Two antennas have to be held at the tail of a small aircraft, 500 a year. Datum: aircraft centre, top of the floor plate, tail toward +y; mm.

- Floor plate: 24 wide, ending at y = 106. M3 bolts stand up through it at (±8, 101.5), long enough for 7.5 of material under their nuts.
- Video antenna socket: thread 6.35 across, with a fixed hexagon 8 across flats and 2 thick on its cable end. The upper clamping face is centred at (0, 94, 22.85), and the socket's axis leans back, 57 degrees above level. It must not turn when the antenna is screwed on.
- That antenna weighs 12 g. At full thrust it loads the holder with 0.7 N, about 40 behind the bolts.
- Control antenna: a hub 4.5 across and 28 long lies crosswise at y = 109.5, z = 3.35, with a 1.4 wire from each end. Its lead comes from the front. It must clip in and out by hand and not slide.
- Outdoors, dry.

The loads are tiny: 0.7 N at 40 mm gives about 0.7 MPa at the foot of an 8 x 5.5 mm neck. Shape decides the process. A leaning socket and spring jaws in one piece suit powder-printed PA12, which bends without cracking and needs no mould.

The foot is 24 x 8 mm and 7.5 mm high, with a clearance hole for each bolt. The neck rises from it to a leaning flange, 3.5 mm thick under the nut. Below the flange, a pocket 8.15 mm across flats takes the socket's hexagon and keeps it from turning.

Behind the foot, two pairs of jaws, each about 5.5 mm long, grip the ends of the control antenna's hub. Their 4.3 mm bore is 0.2 mm tight. A lip beyond each pair stops the hub from sliding and is slotted for the wire. The middle of the hub lies bare, so fingers can pull it out. A 4 mm hole through the foot passes its lead.

The part in FreeCAD (millimetres):

```python
"""Tail holder. Stands on the bottom plate's tail. The SMA jack's hexagon sinks into its leaning flange. Two pairs of jaws grip the ends of the dipole's hub,
a lip beyond each keeps it from sliding, and between them it lies bare for the fingers."""

import math
import FreeCAD as App
import Part
from FreeCAD import Vector

PLATE_T = 3
M3_HOLE = 3.2
LEAD_IN = 0.3
TAIL_BOLT = (8, 101.5)
TAIL_HALF = 12
BUTTON_H = 1.65                                 # the aircraft rests on its M3 button heads
Z_BOTTOM = BUTTON_H
Z_FLOOR = Z_BOTTOM + PLATE_T
PRINT_PLAY = 0.3
HOLDER_L, HOLDER_H, NECK_W, FLANGE_W, FLANGE_T = 8, 7.5, 8, 11, 3.5
SMA_D, SMA_FLATS, SMA_HEX_H = 6.35, 8, 2        # the standard 1/4-36 SMA bulkhead jack
SMA_Y, SMA_Z, SMA_RISE, SMA_PLAY = 94, 27.5, 57, 0.15
DIPOLE_Y = 109.5
DIPOLE_Z = 8
DIPOLE_D = 1.4
DIPOLE_HUB_D = 4.5
DIPOLE_HUB_L = 28
JAW_L, JAW_GRIP, JAW_BARB, CLIP_WALL, CLIP_STEM, CLIP_LIP = 6, 0.2, 0.3, 0.9, 2.4, 1.2
Z = Vector(0, 0, 1)


def on_arm(along, across=0, heading=45):
    """x and y of a point this far along a line from the origin at this heading, in degrees, and this far across it; across counts anticlockwise."""
    c, s = math.cos(math.radians(heading)), math.sin(math.radians(heading))
    return along * c - across * s, along * s + across * c


def pair(x, y):
    return [(x, y), (-x, y)]


def line(x1, y1, x2, y2):
    return Part.makeLine(Vector(x1, y1, 0), Vector(x2, y2, 0))


def lead_in(points, d):
    """Cones that chamfer holes of this diameter where they open in the underside."""
    return [Part.makeCone(d / 2 + LEAD_IN, d / 2, LEAD_IN, Vector(x, y, 0)) for x, y in points]


def hexagon(flats):
    corners = [Vector(*on_arm(flats / math.sqrt(3), 0, 30 + 60 * k), 0) for k in range(6)]
    return Part.Face(Part.makePolygon(corners + corners[:1]))


def groove(r, points, half):
    """A prism this far to either side of the XY plane, inside these points and an arc that joins the last to the first through (-r, 0)."""
    points = [Vector(x, y, -half) for x, y in points]
    arc = Part.Arc(points[-1], Vector(-r, 0, -half), points[0]).toShape()
    return Part.Face(Part.Wire([arc] + Part.makePolygon(points).Edges)).extrude(Vector(0, 0, 2 * half))


jack = App.Placement(Vector(0, SMA_Y, SMA_Z - Z_FLOOR), App.Rotation(Vector(1, 0, 0), SMA_RISE - 90))
deep, reach = FLANGE_T + SMA_HEX_H, FLANGE_W / 2 + 0.7
heel = [jack.multVec(Vector(-NECK_W / 2, y, z)) for y, z in ((9, 0), (reach - 1, 0), (reach - 1, -deep))]
y, clip_z, bore, mouth = TAIL_BOLT[1], DIPOLE_Z - Z_FLOOR, (DIPOLE_HUB_D - JAW_GRIP) / 2, DIPOLE_HUB_D / 2 - JAW_BARB
lips, wire = DIPOLE_HUB_L + PRINT_PLAY, DIPOLE_D + 2 * PRINT_PLAY
# the hub's own frame: x to the tail, y up, z along the hub
hub = App.Placement(Vector(0, DIPOLE_Y, clip_z), App.Rotation(Vector(1, 1, 1), 120))

# foot
r = HOLDER_L / 2
x = TAIL_HALF - r
foot = Part.Face(Part.Wire([
    Part.makeCircle(r, Vector(x, y, 0), Z, -90, 90),
    line(x, y + r, -x, y + r),
    Part.makeCircle(r, Vector(-x, y, 0), Z, 90, 270),
    line(-x, y - r, x, y - r),
])).extrude(Vector(0, 0, HOLDER_H))

# neck
corners = [Vector(-NECK_W / 2, y - 2.5, HOLDER_H), Vector(-NECK_W / 2, y + 3, HOLDER_H)] + heel
neck = Part.Face(Part.makePolygon(corners + corners[:1])).extrude(Vector(NECK_W, 0, 0))

# flange
w, r = FLANGE_W / 2, 3
flange = Part.Face(Part.Wire([
    Part.makeCircle(w, Vector(0, w - reach, 0), Z, 180, 360),
    line(w, w - reach, w, reach - r),
    Part.makeCircle(r, Vector(w - r, reach - r, 0), Z, 0, 90),
    line(w - r, reach, r - w, reach),
    Part.makeCircle(r, Vector(r - w, reach - r, 0), Z, 90, 180),
    line(-w, reach - r, -w, w - reach),
])).extrude(Vector(0, 0, -deep))
flange = flange.cut(Part.makeCylinder((SMA_D + PRINT_PLAY) / 2, deep, Vector(0, 0, -deep)))
nut = hexagon(SMA_FLATS + SMA_PLAY).extrude(Vector(0, 0, SMA_HEX_H))
flange = flange.cut(nut.translated(Vector(0, 0, -deep)))
flange = flange.transformed(jack.toMatrix())

# the clip's bar and its lips, slotted for the dipole's wires
half, stem = lips / 2 + CLIP_LIP, DIPOLE_Y - y - 2.2
clip = Part.makeCylinder(bore + CLIP_WALL, 2 * half, Vector(0, 0, -half))
clip = clip.fuse(Part.makeBox(stem, CLIP_STEM, 2 * half, Vector(-stem, -CLIP_STEM / 2, -half)))
clip = clip.cut(groove(wire / 2, [(0, -wire / 2), (DIPOLE_HUB_D, -wire / 2), (DIPOLE_HUB_D, wire / 2), (0, wire / 2)], half))

# the jaws' bore and mouth
x = math.sqrt(bore ** 2 - mouth ** 2)
clip = clip.cut(groove(bore, [(x, -mouth), (1.2, -mouth), (5, -mouth - 2.5), (5, mouth + 2.5), (1.2, mouth), (x, mouth)], lips / 2))
clip = clip.removeSplitter().transformed(hub.toMatrix())

bare_l, bare_w = DIPOLE_HUB_L - 2 * JAW_L, DIPOLE_HUB_D + 2 * PRINT_PLAY
clip = clip.cut(Part.makeBox(bare_l, bare_w, 2 * DIPOLE_HUB_D, Vector(-bare_l / 2, DIPOLE_Y - bare_w / 2, clip_z - DIPOLE_HUB_D)))
for x, _ in pair((lips - 0.6) / 2, 0):          # slits free the jaws from the lips
    clip = clip.cut(Part.makeBox(0.6, bore * 2, 2 * DIPOLE_HUB_D, Vector(x - 0.3, DIPOLE_Y - bore, clip_z - DIPOLE_HUB_D)))

holder = foot.multiFuse([neck, flange, clip]).removeSplitter()

# for the dipole's lead and its plug
holder = holder.cut(Part.makeCylinder(2, 2 * (DIPOLE_Y - y), Vector(0, 2 * y - DIPOLE_Y, clip_z), Vector(0, 1, 0)))
for x, y in pair(*TAIL_BOLT):
    holder = holder.cut(Part.makeCylinder((M3_HOLE + PRINT_PLAY) / 2, HOLDER_H + 2, Vector(x, y, -1)))
for cone in lead_in(pair(*TAIL_BOLT), M3_HOLE + PRINT_PLAY):
    holder = holder.cut(cone)

result = holder.removeSplitter()
Part.show(result)
```
